If the control fails, a welding robot's turret must be stopped before it winds up its cables. Your part sticks out from the turret and meets a fixed block, from either side. Take the middle of its seat as datum.

The seat is a vertical face on the turret, 106 mm wide, reaching 14 mm below and 16 above the datum. On the datum's level it has M12 threads at ±38 mm and 10 mm dowels at ±14 mm, standing 12 mm proud.

Two bought polyurethane buffers, 36 mm across with M8 studs 10 mm long, face sideways in opposite directions. Their common axis lies 46 mm out from the seat and 28 mm below the datum. Their bases are 22 mm apart.

The slewing drive can press on one buffer with 5.5 kN (1,690 N m at 308 mm). Expect knocks, dust and spatter. Yearly need: 300.

A sideways force of 5.5 kN acts 46 mm out and 28 mm below the seat, so the root sees bending and twist together, and sometimes a blow. That calls for a tough metal in a stepped shape: ductile iron, sand-cast.

A foot 100 × 28 mm and 13 mm thick lies on the seat. A neck 52 mm wide stiffens its middle, and from there a lug drops to the buffers. Where the lug leaves the neck it is about 21 mm high and 26 wide. Bending there is 5,500 × 22 / (21 × 26² / 6) = 51 MPa; twist adds about 60 MPa of shear. Ductile iron carries that with room for shock.

The dowels take the shear, and the screws hold the foot down against the bending. The screw seats are milled to 11 mm. The lug's sides are milled to 22 mm apart, and one M8 thread through it takes both studs, which together fill 20 mm.

The model, in FreeCAD:

```python
"""Stop dog."""

import math

import FreeCAD as App
import Part
from FreeCAD import Vector

STOCK = 3  # on the machined faces of castings
DRAFT = 1.5
CLEAR = {3: 3.4, 4: 4.5, 5: 5.5, 6: 6.6, 8: 9, 10: 11, 12: 13.5, 14: 15.5}


def box(x0, x1, y0, y1, r=0):
    return [(x0, y0, r), (x1, y0, r), (x1, y1, r), (x0, y1, r)]


def edges_of(corners):
    """Lines (a, b, None) and arcs (a, b, centre) round corners (x, y) or (x, y, radius)."""
    turns = []
    for before, corner, after in zip(corners[-1:] + corners[:-1], corners, corners[1:] + corners[:1]):
        p, r = Vector(*corner[:2]), corner[2] if len(corner) > 2 else 0
        if not r:
            turns.append((p, p, None))
            continue
        u = (Vector(*before[:2]) - p).normalize()
        v = (Vector(*after[:2]) - p).normalize()
        half = u.getAngle(v) / 2
        turns.append((p + u * (r / math.tan(half)), p + v * (r / math.tan(half)), p + (u + v).normalize() * (r / math.sin(half))))
    edges = [e for turn, after in zip(turns, turns[1:] + turns[:1]) for e in (turn, (turn[1], after[0], None))]
    return [e for e in edges if (e[1] - e[0]).Length > 1e-5]


def inset(corners, d):
    """Counterclockwise corners moved inwards by d, their arcs keeping their centres."""
    moved = []
    for before, corner, after in zip(corners[-1:] + corners[:-1], corners, corners[1:] + corners[:1]):
        p, r = Vector(*corner[:2]), corner[2] if len(corner) > 2 else 0
        u = (p - Vector(*before[:2])).normalize()
        v = (Vector(*after[:2]) - p).normalize()
        q = p + Vector(-u.y - v.y, u.x + v.x, 0) * (d / (1 + u.dot(v)))
        if r:
            r -= math.copysign(d, u.x * v.y - u.y * v.x)
        moved.append((q.x, q.y, r))
    return moved


def outline(y, corners):
    """A side outline, its corners (x, z) or (x, z, radius), at y."""
    def at(p):
        return Vector(p.x, y, p.y)

    edges = []
    for a, b, c in edges_of(corners):
        if c is None:
            edges.append(Part.LineSegment(at(a), at(b)).toShape())
        else:
            middle = c + ((a + b) * 0.5 - c).normalize() * (a - c).Length
            edges.append(Part.Arc(at(a), at(middle), at(b)).toShape())
    return Part.Wire(edges)


def across(corners, y_near, y_far, taper=DRAFT):
    """A side outline drawn both ways from the parting at y = 0."""
    halves = []
    for y in (y_near, y_far):
        end = inset(corners, abs(y) * math.tan(math.radians(taper)))
        halves.append(Part.makeLoft([outline(0, corners), outline(y, end)], True, True))
    return halves[0].fuse(halves[1])


def posts(spots, d, height, direction):
    return [Part.makeCylinder(d / 2, height, spot, direction) for spot in spots]


DOWEL_D = 10
DOWEL_L = 24
DOG_SCREWS = [(-38, 0), (38, 0)]
DOG_DOWELS = [(-14, 0), (14, 0)]
DOG_FOOT, DOG_NECK, DOG_W, DOG_EYE, BUFFER = (13, 100, 28), (24, 52), 26, (46, -28), (36, 20, 8, 10)  # a buffer: across, high, its stud's thread and length
DOG_SEAT_X, DOG_SEAT_Y = 11, 11  # of the screws and of the buffers


def dog_casting():
    t, width, height = DOG_FOOT
    (x, z), r = DOG_EYE, BUFFER[0] / 2
    foot = across(box(-STOCK, t, -height / 2, height / 2, 2), -width / 2, width / 2, 1)
    neck = across(box(4, DOG_NECK[0], -height / 2 + 0.5, height / 2 - 2, 3), -DOG_NECK[1] / 2, DOG_NECK[1] / 2)
    eye = across([(16, -12), (x - r, -12, 3), (x - r, z - r, r), (x + r, z - r, r), (x + r, 2, 5), (16, 11)], -DOG_W / 2, DOG_W / 2)
    return foot.fuse(neck).fuse(eye).removeSplitter()


X, Y = Vector(1, 0, 0), Vector(0, 1, 0)
eye_x, eye_z = DOG_EYE

# seat
cuts = [Part.makeBox(STOCK, 110, 38, Vector(-STOCK, -55, -19))]
# screw holes
cuts += posts([Vector(0, y, z) for y, z in DOG_SCREWS], CLEAR[12], DOG_FOOT[0], X)
# dowels
cuts += posts([Vector(0, y, z) for y, z in DOG_DOWELS], DOWEL_D, DOWEL_L / 2 + 2, X)
# screw seats
cuts += posts([Vector(DOG_SEAT_X, y, z) for y, z in DOG_SCREWS], 20, STOCK, X)
# near and far buffer seats
cuts += posts([Vector(eye_x, -DOG_SEAT_Y, eye_z)], BUFFER[0] + 4, STOCK, -Y)
cuts += posts([Vector(eye_x, DOG_SEAT_Y, eye_z)], BUFFER[0] + 4, STOCK, Y)
# buffer studs
cuts += posts([Vector(eye_x, -DOG_SEAT_Y, eye_z)], BUFFER[2], 2 * DOG_SEAT_Y, Y)

part = dog_casting()
for cut in cuts:
    part = part.cut(cut)

result = part.removeSplitter()
Part.show(result)
```
